Spare tools stand in rings above a robot's rack, and three posts hold each ring. With two rings a robot and 20 robots a year, that makes 120 posts.

From the rack's top face, z = 0, the ring's underside must lie at z = 68. The posts stand on a 126 mm circle. The ring's band runs from 112 to 140 mm in diameter, and the rack has a 106 mm opening inside the circle. An M5 × 90 screw passes down through ring and post into a thread in the rack, and clamps them with about 8 kN.

A 25 kg tool on rough ground pushes the ring sideways with 740 N, shared by the three posts. They stand in the open and get hosed.

The screw does the holding, so the post need only be a spacer: a plain tube, turned and faced to 68 mm from 6061-T6 bar. On its chamfered ends the clamp load gives 8000 / 82 mm² = 98 MPa, well below yield.

The outside is 14 mm, the full width of the ring's band, because a wide foot resists tilting. Each post takes 247 N sideways, which bends its ends with 247 × 34 = 8.4 N m. Its faces would start to open only at about 18 N m.

The bore is 7 mm for a 5 mm screw. That is a hole nearly ten diameters deep, and the extra room means a drill that wanders a little does no harm. Edges have 0.5 mm chamfers.

CAD program (build123d, mm):

```python
"""Cradle post."""

import math
from build123d import *

CRADLE_H = 68


def profile(points, plane=Plane.XY):
    """A face through corner points. A third number rounds that corner or, if negative, chamfers it."""
    spots, corners = [Vector(p[0], p[1]) for p in points], []
    for k, p in enumerate(points):
        here, size = spots[k], p[2] if len(p) > 2 else 0
        back, on = (spots[k - 1] - here).normalized(), (spots[(k + 1) % len(spots)] - here).normalized()
        half = math.radians(back.get_angle(on)) / 2
        leg = size / math.tan(half) if size > 0 else -size
        middle = here + (back + on).normalized() * (size / math.sin(half) - size) if size > 0 else None
        corners.append((here + back * leg, middle, here + on * leg))
    edges = []
    for (a, middle, b), following in zip(corners, corners[1:] + corners[:1]):
        if (a - b).length > 1e-6:
            edges.append(Edge.make_three_point_arc(a, middle, b) if middle else Edge.make_line(a, b))
        if (b - following[0]).length > 1e-6:
            edges.append(Edge.make_line(b, following[0]))
    return plane * Face(Wire(edges))


def turn(points, mode=Mode.ADD, plane=Plane.XZ):
    """Revolves (radius, height) points about the plane's upright axis."""
    revolve(profile(points, plane), Axis(plane.origin, plane.y_dir), mode=mode)


def sleeve(bore, od, start, end, edge=0, mode=Mode.ADD):
    turn([(bore / 2, start, -edge * bool(bore)), (od / 2, start, -edge), (od / 2, end, -edge), (bore / 2, end, -edge * bool(bore))], mode)


with BuildPart() as post:
    sleeve(7, 14, 0, CRADLE_H, 0.5)

result = post.part
```
